Lower housing of a toy's gearbox, 100,000 a year. Origin on the output axis in the mounting plane, z up, in mm.
- Mounting: two 5.5 posts with pilot holes for 2.6 screws, at x ±26, y 0.
- A wheel carrier hangs below. Its greased 6 mm hub, which tapers from 5.95 at the collar to 5.78 at its end, turns on the output axis and ends at z 4.1; its thrust collar bears upward at z -4.
- Output gear: 15.7 across, underside at z 4.3.
- Two fixed pins, 2 × 16, start at z 1.3, at x 7.07, y 7.07 and 16.57. Their gears, 14.7 and 14 across, have undersides at z 3.9 and 7.4.
- Motor: 20 wide, 15 over horizontal flats, 25 long, axis along x at y 16.57, z 15, front face at x -6.4. Bearing bosses: 6 in front, 10 behind. It goes in from above with its pinion on.
- A lid closes the case at z 18.2 and steadies the pins' tops.
- Loads: 4.4 N of weight, 53 mN m at stall.

Gear centres matter most here, so the shaft seats and the bush belong to one ABS moulding. The pins stand in bores of 2.05 mm on bosses that also carry the gears. One seat is only 2.5 mm deep, because its gear lies low; the lid has to hold that pin's top.

The carrier's hub runs in a bore 6.15 mm across at its mouth and 7.9 mm long. That is more than its diameter, which keeps a sideways push on the wheels from cocking it. The bush's lower end, 10 mm across, is the thrust face.

The motor drops in from above. It lies with its flat on two ribs, its front boss in a 6.3 mm slot and its rear boss in one of 10.3 mm, both open at the top.

Two lugs, 12 mm wide and 1.5 mm thick, reach the mounting posts. Gussets 1.2 mm thick stiffen them, since the wheels' load passes through here. Three posts take the lid's screws and are cored from below.

CAD program (CadQuery, mm):

```python
"""Gearbox case. x and y start on the output axis; z counts from the floor under the toy, so the mounting plane lies at z 29.3."""

import cadquery as cq
from math import cos, radians, sin, sqrt, tan

UP, DOWN = (0, 0, 1), (0, 0, -1)
DRAFT = 1
CORE_DRAFT = 0.6
THIN = 1.5  # the wall of small pieces
PLAY = 0.1
SCREW_D = 2.6
SCREW_L = 10
PILOT_D = 2.15
POST_D = 5.5
SCREW_PLAY = 0.25
HUB_D = 6
THRUST_D, THRUST_Z = 10, 25.3  # the greased hub runs in a bush 8 long, so that a push on the wheels can't cock it
SHAFT_D = 2
MODULE = 0.5
PINION_TEETH = 10
MIDDLE_TEETH = 28
OUTPUT_TEETH = 30
MIDDLE_WAY, CROWN_WAY = radians(45), radians(90)
MIDDLE_AT = cq.Vector(cos(MIDDLE_WAY), sin(MIDDLE_WAY)) * (MODULE * (PINION_TEETH + OUTPUT_TEETH) / 2)
CROWN_AT = MIDDLE_AT + cq.Vector(cos(CROWN_WAY), sin(CROWN_WAY)) * (MODULE * (PINION_TEETH + MIDDLE_TEETH) / 2)
CASE_Z, OUTPUT_Z, MIDDLE_Z, CROWN_Z, MOTOR_Z, LID_Z = 29.3, 33.6, 33.2, 36.7, 44.3, 47.5
MOTOR_D, MOTOR_FLATS, MOTOR_L, MOTOR_X = 20, 15, 25, CROWN_AT.x - 13.5  # 130-size can
MOTOR_NOSE_D = 6
MOTOR_TAIL_D = 10
CASE = [(-17.6, -10.4, 9), (17.2, -10.4, 5), (17.2, 28.4, 8), (-33.3, 28.4, 2), (-33.3, 4.7, 2), (-17.6, 4.7, 0.6)]
LID_SCREWS = [(-13.6, 1.4), (13, -6.2), (-0.6, 24.4)]
EAR_X = 26
EAR_W = 12
GUSSET_Y, GUSSET_H, PIN_Z = 5.1, 9, CASE_Z + 1.3


def outline(by, z):
    """The case's outline at z, moved inward. Its corners are all square."""
    points = [cq.Vector(x, y, z) for x, y, _ in CASE]
    arcs = []
    for k, point in enumerate(points):
        into, out = (point - points[k - 1]).normalized(), (points[(k + 1) % len(points)] - point).normalized()
        centre = point + (out - into) * CASE[k][2]
        r = CASE[k][2] - by * into.cross(out).z
        arcs.append((centre - out * r, centre + (into - out) * (r / sqrt(2)), centre + into * r))
    edges = []
    for arc, after in zip(arcs, arcs[1:] + arcs[:1]):
        edges += [cq.Edge.makeThreePointArc(*arc), cq.Edge.makeLine(arc[2], after[0])]
    return cq.Wire.assembleEdges(edges)


def shell_block(by, start, end, draft):
    """The case's outline, moved inward, drawn from start to end along z. It narrows by the draft, or widens if that is negative."""
    ends = [outline(by, start), outline(by + abs(end - start) * tan(radians(draft)), end)]
    return cq.Workplane(obj=cq.Solid.makeLoft(ends, True))


def upright(w, h, x, y, start, end, draft=DRAFT):
    """A rectangle drawn from start to end along z, with the same draft."""
    less = 2 * abs(end - start) * tan(radians(draft))
    return (
        cq.Workplane("XY", origin=(x, y, start))
        .rect(w, h)
        .workplane(offset=end - start)
        .rect(w - less, h - less)
        .loft(ruled=True)
    )


def rod(d, start, way, length, draft=0):
    """A round bar, d across at its start, that widens by the draft."""
    start, way = cq.Vector(*start), cq.Vector(*way)
    if draft:
        return cq.Workplane(obj=cq.Solid.makeCone(d / 2, d / 2 + length * tan(radians(draft)), length, start, way))
    return cq.Workplane(obj=cq.Solid.makeCylinder(d / 2, length, start, way))


def pilot(d, mouth, way, depth, draft=CORE_DRAFT):
    """A cored hole with a lead-in. Seats for shafts go without draft."""
    return rod(d, mouth, way, depth, -draft).union(rod(d + 0.7, mouth, way, 0.7, -35))


floor, y = CASE_Z + THIN, CROWN_AT.y
gable = (
    cq.Workplane("XZ")
    .polyline([
        (EAR_X - 1, CASE_Z), (EAR_X - 1, floor), (EAR_X - 1 - GUSSET_H, floor + GUSSET_H),
        (-(EAR_X - 1 - GUSSET_H), floor + GUSSET_H), (-(EAR_X - 1), floor), (-(EAR_X - 1), CASE_Z),
    ])
    .close()
    .extrude(EAR_W, both=True)
)

room = shell_block(THIN + 0.1, floor, LID_Z + 1, -CORE_DRAFT)
for at in LID_SCREWS:
    room = room.cut(rod(POST_D, (*at, LID_Z), DOWN, LID_Z - CASE_Z, CORE_DRAFT))
for d, at, top in (
    (HUB_D + 3, cq.Vector(0, 0, 0), OUTPUT_Z - 0.4),
    (4.6, MIDDLE_AT, MIDDLE_Z - PLAY),
    (4.6, CROWN_AT, CROWN_Z - PLAY),
):
    room = room.cut(rod(d, (at.x, at.y, top), DOWN, 9, DRAFT))
# The motor lies on two ribs, with its bearings in slots of a third and of the end wall
for x in (MOTOR_X - 5, MOTOR_X - MOTOR_L + 5):
    room = room.cut(upright(1.2, MOTOR_D + 2, x, y, MOTOR_Z - MOTOR_FLATS / 2, CASE_Z, -CORE_DRAFT))
room = room.cut(upright(1.2, MOTOR_D, MOTOR_X + 0.75, y + 2, LID_Z, CASE_Z, -0.5))

case = shell_block(0, LID_Z, CASE_Z, -CORE_DRAFT)
case = case.union(cq.Workplane("XY", origin=(0, 0, CASE_Z)).slot2D(2 * EAR_X + EAR_W, EAR_W).extrude(THIN))
for x, i, length in ((0, -1, 2 * EAR_X), (EAR_X / 2, 1, EAR_X)):  # gussets; the motor's wall stands for the fourth
    case = case.union(upright(length, 1.2, x, i * GUSSET_Y, CASE_Z, floor + GUSSET_H, CORE_DRAFT).intersect(gable))
case = case.union(rod(THRUST_D, (0, 0, THRUST_Z), UP, CASE_Z - THRUST_Z, DRAFT))
case = case.cut(room)
for x, d in ((MOTOR_X - 1, MOTOR_NOSE_D), (MOTOR_X - MOTOR_L - 2.5, MOTOR_TAIL_D)):
    case = case.cut(
        cq.Workplane("YZ", origin=(x, y, MOTOR_Z + 5))
        .slot2D(10 + d + 3 * PLAY, d + 3 * PLAY, 90)
        .extrude(2.7)
    )
for at in LID_SCREWS:
    case = case.cut(pilot(PILOT_D, (*at, LID_Z), DOWN, SCREW_L))
    case = case.cut(rod(POST_D - 2.2, (*at, CASE_Z), UP, LID_Z - CASE_Z - SCREW_L - THIN, -DRAFT))
for at, top in ((MIDDLE_AT, MIDDLE_Z), (CROWN_AT, CROWN_Z)):
    case = case.cut(pilot(SHAFT_D + PLAY / 2, (at.x, at.y, top - PLAY), DOWN, top - PLAY - PIN_Z, 0))
case = case.cut(pilot(HUB_D + 1.5 * PLAY, (0, 0, THRUST_Z), UP, OUTPUT_Z - THRUST_Z))
for x in (-EAR_X, EAR_X):
    case = case.cut(rod(SCREW_D + SCREW_PLAY, (x, 0, CASE_Z), UP, THIN))

result = case
```
